- Hand lever for one spool of a hydraulic valve. Four stand in a row, 40 mm apart.
- Datum: the rocker's pivot axis. The lever swings 12 degrees each way, toward the operator and away.
- The rocker has an upright M10 thread, from 17 to 29 mm above the pivot.
- A 3 mm box top lies with its upper face 57 mm above the pivot. Its slot is 14 mm wide and 34.5 mm long in the direction of swing.
- The knob is 45 mm long and 24 mm across at its widest, and has an M10 thread 13 mm deep.
- A moving boom passes on the side away from the operator, 75 mm from the pivot, from about 120 mm above it. Fingers must stay clear.
- The lever must stand an 80 N pull without bending. Outdoors.
- 600 a year.

The boom decides the shape. A straight lever of this length, pushed fully away, would leave only about 26 mm between knob and boom. I bend the top 30 degrees toward the operator, which raises the gap to about 50 mm.

The lever is a 10 mm round rod, threaded M10 at both ends, so it screws into rocker and knob. The rocker's thread alone wouldn't lock it: a sideways knock could turn it, and with the bend half round and the lever pushed fully away, the knob would reach about 78 mm from the pivot and strike the boom at 75. So the lower end has 20 mm of thread: 11 in the rocker, 5 for a thin zinc-plated M10 nut and 4 to spare. The nut is put on under the box top and tightened against the rocker with the bend toward the operator. The lever passes the slot with 2 mm on each side, but at full swing it would just touch the ends of a slot 34.5 mm long, with nothing left for paint or tolerance. I ask the box top's designer for a slot 38 mm long, which leaves almost 2 mm there too. The first 95 mm are straight, which puts the bend well above the box. The bend's radius is 25 mm, two and a half diameters, easy to form cold, and a straight 32 mm follows for the knob.

The weakest place is the thread where it leaves the nut. There 80 N at 134 mm gives 10.7 N m on an 8.2 mm core, about 200 MPa, which S355 stands. Zinc plating suits the threads better than paint.

The part in CadQuery (millimetres):

```python
"""Valve lever.

The origin is the middle of its lower end, 18 mm above the rocker's pivot; Z runs up and X toward the operator.
"""

import math
import cadquery as cq

LEVER_D = 10  # both ends are threaded M10, drawn plain; the lower thread is 20 long, for the rocker and a thin lock nut
LEVER_RUN = 95
LEVER_BEND = (30, 25)
LEVER_TIP = 32


def polar(r, angle, centre=(0, 0)):
    return (centre[0] + r * math.cos(math.radians(angle)), centre[1] + r * math.sin(math.radians(angle)))


LEVER_KNEE = (LEVER_BEND[1], LEVER_RUN)
LEVER_BENT = polar(LEVER_BEND[1], 180 - LEVER_BEND[0], LEVER_KNEE)
LEVER_END = polar(LEVER_TIP, 90 - LEVER_BEND[0], LEVER_BENT)

path = (
    cq.Workplane("XZ")
    .moveTo(0, 0)
    .lineTo(0, LEVER_RUN)
    .tangentArcPoint(LEVER_BENT, relative=False)
    .lineTo(*LEVER_END)
)

result = cq.Workplane("XY").circle(LEVER_D / 2).sweep(path)
```
